Under each of a SCARA robot's two arms a fixed pin ends the joint's travel by running against the side of the piece below. It screws into an M12 thread in cast aluminium, 25 mm deep in one arm and 24 mm through in the other, and holds a urethane sleeve of 19.5 mm bore, 26 mm outside and 11 mm length. The surface it hits begins 8 mm below the arm's face in the worse case; the push there is 1.7 kN sideways, centred 11.5 mm below that face, with harder knocks in a crash. Rental use makes such knocks likely, and 600 pins are needed a year.

A sideways push of 1.7 kN at 11.5 mm makes about 20 N m at the arm's face. On the 9.5 mm thread relief alone that would be about 230 MPa in bending, before any crash. So the stud bears on a hexagon 24 mm across flats: the push tries to tip it over an edge 12 mm away. At 1.63 kN of preload it would be on the point of tipping; about 5.5 kN keeps the whole seat closed, and about 11 kN keeps it from sliding, at a friction of 0.15. Tightened to 60 N m, the M12 thread gives about 25 kN.

I use quenched and tempered 42CrMo4 hexagon bar, sawn, turned from both ends and blackened. The bar's own flats serve the spanner, so nothing is milled.

The hexagon is 4 mm thick. Beyond it a 20 mm body runs to 15 mm, exactly the sleeve's length, and stretches the sleeve by 0.5 mm so that it stays on. The 22 mm threaded tail suits both holes.

The model, in FreeCAD:

```python
"""Stop stud, drawn upside down: z = 0 is the arm's face, and +z points down from it."""

import math

import FreeCAD as App
import Part
from FreeCAD import Vector

PITCH = {3: 0.5, 4: 0.7, 5: 0.8, 8: 1.25, 12: 1.75}  # ISO metric coarse
STOP_THREAD, STOP_TAIL, STOP_FLATS, STOP_HEXAGON, STOP_BODY, STOP_HEIGHT = 12, 22, 24, 4, 20, 15


def hexagon(z, flats):
    radius = flats / 2 / math.cos(math.radians(30))
    angles = [math.radians(60 * i) for i in range(6)]
    points = [Vector(radius * math.cos(a), radius * math.sin(a), z) for a in angles]
    return Part.Face(Part.makePolygon(points + points[:1]))


def stud_end(d, length):
    """From a stud's tip to its hexagon, with the thread's relief."""
    pitch = PITCH[d]
    core = round(d - 1.45 * pitch, 1)
    tip = Part.makeCone(d / 2 - 0.8 * pitch, d / 2, 0.8 * pitch, Vector(0, 0, -length))
    thread = Part.makeCylinder(d / 2, length - 2.8 * pitch, Vector(0, 0, 0.8 * pitch - length))
    relief = Part.makeCylinder(core / 2, 2 * pitch, Vector(0, 0, -2 * pitch))
    return [tip, thread, relief]


def stop_body():
    """From the end that enters the sleeve to the hexagon."""
    end = Part.makeCone(STOP_BODY / 2, STOP_BODY / 2 - 1, 1, Vector(0, 0, STOP_HEIGHT - 1))
    body = Part.makeCylinder(STOP_BODY / 2, STOP_HEIGHT - 1 - STOP_HEXAGON, Vector(0, 0, STOP_HEXAGON))
    return [end, body]


stud = hexagon(0, STOP_FLATS).extrude(Vector(0, 0, STOP_HEXAGON))
stud = stud.multiFuse(stop_body() + stud_end(STOP_THREAD, STOP_TAIL)).removeSplitter()

result = stud
Part.show(result)
```
